Each of the two hinges on the evaporator's door turns on a loose pin, which is put in last, when the door is hung. That makes 400 pins a year.

Measure from the hinge's mid-height. The knuckles of both leaves form a stack 36 mm high, 18 mm to each side, with 4.1 mm bores. There are four, each 8.8 mm high, alternately on door and frame. The pin drops in from above and is held at both ends by E-clips to DIN 6799, size 3.2, which are 0.6 mm thick. It must come out again when the door is taken off.

The knuckles' end faces carry the door's weight. The pin takes the sideways pull, at worst 48 N when someone leans on the open door. It turns a few dozen times a day and is wiped with ethanol.

A pin that drops in and comes out again can't have a head at both ends, so it is a straight bar with a clip groove near each end. I take 4 mm bright bar in 304, which stands the cleaning. It runs in the 4.1 mm bores as drawn, and only the ends are turned, close to the collet, where a thin bar doesn't bend away from the tool.

The grooves are 3.2 mm in diameter and 0.7 mm wide for the 0.6 mm clips. They start 18.2 mm from the middle, which leaves 0.2 mm beyond the stack at each end, so the clips don't pinch the knuckles. Behind each groove 1.6 mm of full bar remains, for a length of 41 mm. A 0.3 mm chamfer leads the pin in.

Even with all 48 N acting between two neighbouring knuckles, at most 9.2 mm apart between centres, the bar sees at most 48 x 9.2 / 6.3 = 70 MPa. The thinner grooves lie outside the loaded length.

The model, in OpenSCAD:

```openscad
// Hinge pin.

$fn = 96;

LEAF_H = 36;
PIN_D = 4;
PIN_L = 41;
CLIP_GROOVE = [3.2, 0.7];  // diameter, width
CLIP_AT = LEAF_H / 2 + 0.2;
CHAMFER = 0.3;

// Upper half of the pin's section, radius along x and height along y
module half_profile() {
    polygon([
        [0, 0],
        [PIN_D / 2, 0],
        [PIN_D / 2, CLIP_AT],
        [CLIP_GROOVE[0] / 2, CLIP_AT],
        [CLIP_GROOVE[0] / 2, CLIP_AT + CLIP_GROOVE[1]],
        [PIN_D / 2, CLIP_AT + CLIP_GROOVE[1]],
        [PIN_D / 2, PIN_L / 2 - CHAMFER],
        [PIN_D / 2 - CHAMFER, PIN_L / 2],
        [0, PIN_L / 2]
    ]);
}

module pin() {
    rotate_extrude()
        union() {
            half_profile();
            mirror([0, 1]) half_profile();
        }
}

pin();
```
